In a dial gauge, this lever takes the small push of a link and turns a pinion through 265°. Its datum is its own pivot, a 3.52 mm seat on a steel shaft, with the pinion 27 mm away. The pinion has 15 teeth of module 0.3, 20° pressure angle and a profile shift of +0.3, and its face is 3 mm wide. The link is held by an M2 screw on the side 135° clockwise from the pinion, seen from the front. It should move 4.7 mm over the range, but gauges may differ from 3.9 to 5.6 mm, and a bench hand must be able to correct for that with screwdriver and pliers. The link pushes with 0.3 N at most, against the hairspring and the contacts. The works are dry; 20,000 a year are wanted.

With 27 mm between centres and a 15-tooth pinion, the mating wheel has 165 teeth and a ratio of 11. The lever then turns 265 / 11 = 24°, which uses 11 tooth spaces. Twenty teeth are cut, so about four are spare at each end for setting up. Their profile shift is -0.3, to balance the pinion's.

For 4.7 mm of link travel the arm must be about 4.7 / 0.42 rad = 11.2 mm; it is 11.3 mm. A slot 2.1 mm wide lets the M2 screw slide 2 mm either way, from 9.3 to 13.3 mm, and that covers travels of 3.9 to 5.6 mm. The tail is 5 mm wide, leaving 1.45 mm beside the slot.

The blank is stamped from 0.8 mm brass, its bore is reamed to 3.5 mm for a press fit, and the teeth are hobbed from that bore, so that they run true to the pivot.

The model, in build123d:

```python
"""Sector."""

from math import asin, cos, degrees, radians, tan
from build123d import *

MODULE = 0.3
SECTOR_TEETH = 165
SHIFT = 0.3
BACKLASH = 0.03
SECTOR_CUT = range(-4, 16)  # the teeth that the sector has, counted from the one in mesh at zero
LEVER_T = 0.8
TAIL_ANGLE = -135
TAIL_R = 11.3
SPAN_SET = 2
SEAT_D = 3.5


def tooth(teeth, shift):
    """One 20 degree involute tooth on +x."""
    pitch = MODULE * teeth / 2
    base, root, tip = pitch * cos(radians(20)), pitch + (shift - 1.4) * MODULE, pitch + (shift + 1) * MODULE

    def flank(r, side, at=None):
        roll = lambda q: degrees(tan(radians(90) - asin(base / q))) - 90 + degrees(asin(base / q))
        half = 90 / teeth + degrees((shift * MODULE * tan(radians(20)) - BACKLASH / 2) / pitch) + roll(pitch) - roll(r)
        return Vector(at or r, 0).rotate(Axis.Z, side * half)

    low = max(base, tip - 2.1 * MODULE)
    with BuildSketch() as one:
        with BuildLine():
            for side in (-1, 1):
                ThreePointArc(flank(low, side), flank(pitch, side), flank(tip, side))
            Line(flank(tip, -1), flank(tip, 1))
            Polyline(flank(low, 1), flank(low, 1, root), flank(low, -1, root), flank(low, -1))
        make_face()
    return one.sketch


cut = True

pitch, step = MODULE * SECTOR_TEETH / 2, 360 / SECTOR_TEETH
first, last = (SECTOR_CUT[0] - 0.5) * step, (SECTOR_CUT[-1] + 0.5) * step
with BuildPart() as sector:
    with BuildSketch():
        Polygon(*[Vector(r, 0).rotate(Axis.Z, a) for r, a in ((2, first - 75), (pitch - 3, first), (pitch + 3, first), (pitch + 3, last), (pitch - 3, last), (2, last + 75))], align=None)
        Circle(pitch + ((-1.25 if cut else 1) - SHIFT) * MODULE, mode=Mode.INTERSECT)
        Circle(3.5)
        with Locations(Rot(0, 0, TAIL_ANGLE)):
            with Locations(((TAIL_R + SPAN_SET) / 2, 0)):
                SlotCenterToCenter(TAIL_R + SPAN_SET, 5)
            with Locations((TAIL_R, 0)):  # the link is clamped along this slot to set the span
                SlotCenterToCenter(2 * SPAN_SET, 2.1, mode=Mode.SUBTRACT)
        if cut:
            with Locations([Rot(0, 0, n * step) for n in SECTOR_CUT]):
                add(tooth(SECTOR_TEETH, -SHIFT))
            Circle(SEAT_D / 2, mode=Mode.SUBTRACT)
    extrude(amount=LEVER_T)

result = sector.part
```
